A bin's lid has almost no closing moment of its own near upright. This spring helps it shut, yet must not pull it off its stand at 105° open.

- It sits on a 5 mm pin, in a space 16 mm long.
- One end pushes on a flat face inside the lid's tail, behind the pin. With the lid shut this face lies 9 mm above the pin's axis and looks down.
- The other end pushes on the rear of a fixed upright wall, 4.4 mm ahead of the axis, at a point below the pin.
- Moment: about 10 N mm with the lid shut, 70 to 90 N mm at 85°, and less than 150 N mm at 105°.
- Lay it out as it sits with the lid at 85°.
- Kitchen damp, 20 openings a day for ten years, 60,000 springs a year.

From shut to 85° the moment may rise by about 80 N mm, so the rate should be near 0.9 N mm a degree. A torsion coil of 1.1 mm stainless 301 wire on a 7 mm mean diameter gives that with 11.4 turns: 185,000 x 1.1⁴ / (64 x 7 x 11.4) = 53 N mm per radian.

The coil's inside is 5.9 mm, which leaves it free on the pin as it winds up. At a pitch of 1.25 mm it takes about 15.4 mm, just within the space.

Both ends run out as straight legs 16 mm long, which need no hooks because the two faces only have to be pushed. Their angle to each other follows from where the faces stand with the lid at 85°. There the legs are 25° apart and the spring is already wound up by 95°, which gives 95 x 0.92 = 88 N mm.

The program lays out this wound-up state as `result`, but a spring coiled to that shape would give no moment at 85°. So the program also builds the free shape, `free`, and the spring is coiled to that: right-handed, with the legs 25 + 95 = 120° apart and 11.17 turns on a mean diameter of 7.17 mm.

At 105° the moment is about 106 N mm, or 810 MPa in the wire before the curvature's share, which spring-hard 301 carries. Stainless wire needs no plating.

The part in FreeCAD (millimetres):

```python
"""Lid spring. Opening winds it up. It brings back a lid that has swung past upright, but is too weak to pull it off its stand.
The result is wound up by 95°, as it sits with the lid at 85°; free is the shape to coil. z runs along the pin's axis."""

import FreeCAD as App
import Part
from FreeCAD import Vector
from math import asin, atan2, cos, degrees, hypot, pi, radians, sin, tan

RIB_DRAFT = 0.5
HINGE_Y = 151
HINGE_UP = 5
SPRING_WIRE = 1.1
COIL_R = 3.5
COILS = 11
COIL_PITCH = 1.25
SPRING_LEG = 16
PRELOAD = 10  # degrees wound up with the lid shut
LID_H = 17
LID_POSED = 85
PANEL = 3
LID_STANDS = 105
TAIL = 25
TAIL_Z = 7
PANEL_Z = LID_H - PANEL
TAIL_STANDS = App.Rotation(Vector(1, 0, 0), -LID_STANDS).multVec(Vector(0, TAIL, TAIL_Z - HINGE_UP))  # from the hinge
HOUSING_Y = HINGE_Y + TAIL_STANDS.y - (HINGE_UP + TAIL_STANDS.z) * tan(radians(RIB_DRAFT))  # the standing lid's tail bears on this wall
LID_LEG, HOUSING_LEG = (degrees(asin((reach - SPRING_WIRE / 2) / hypot(SPRING_LEG, COIL_R)) - atan2(COIL_R, SPRING_LEG)) for reach in
                        (PANEL_Z - HINGE_UP, HINGE_Y - HOUSING_Y + (SPRING_LEG - HINGE_UP) * tan(radians(RIB_DRAFT))))
WOUND = 360 * COILS + 90 + LID_POSED - LID_LEG - HOUSING_LEG


def wind(angle):
    """The spring with its coil wound through that angle; the coil narrows as it winds up, but keeps its wire and its length."""
    coil_r, pitch = COIL_R * (WOUND / angle), COIL_PITCH * (WOUND / angle)
    coil = Part.Wire(Part.makeHelix(pitch, pitch * angle / 360, coil_r))
    profile = Part.Wire(Part.makeCircle(SPRING_WIRE / 2, Vector(coil_r, 0, 0), Vector(0, 2 * pi * coil_r, pitch)))
    spring = coil.makePipeShell([profile], True, True)

    faces = sorted(spring.Faces, key=lambda f: f.CenterOfMass.z)
    ends = (faces[0], faces[-1])
    ways = (Vector(0, -1, 0), Vector(-sin(radians(angle)), cos(radians(angle)), 0))
    legs = [end.extrude(way * SPRING_LEG) for end, way in zip(ends, ways)]
    return spring.fuse(legs)


free = wind(WOUND - LID_POSED - PRELOAD)  # the spring is coiled to this shape
result = wind(WOUND)
Part.show(result)
```
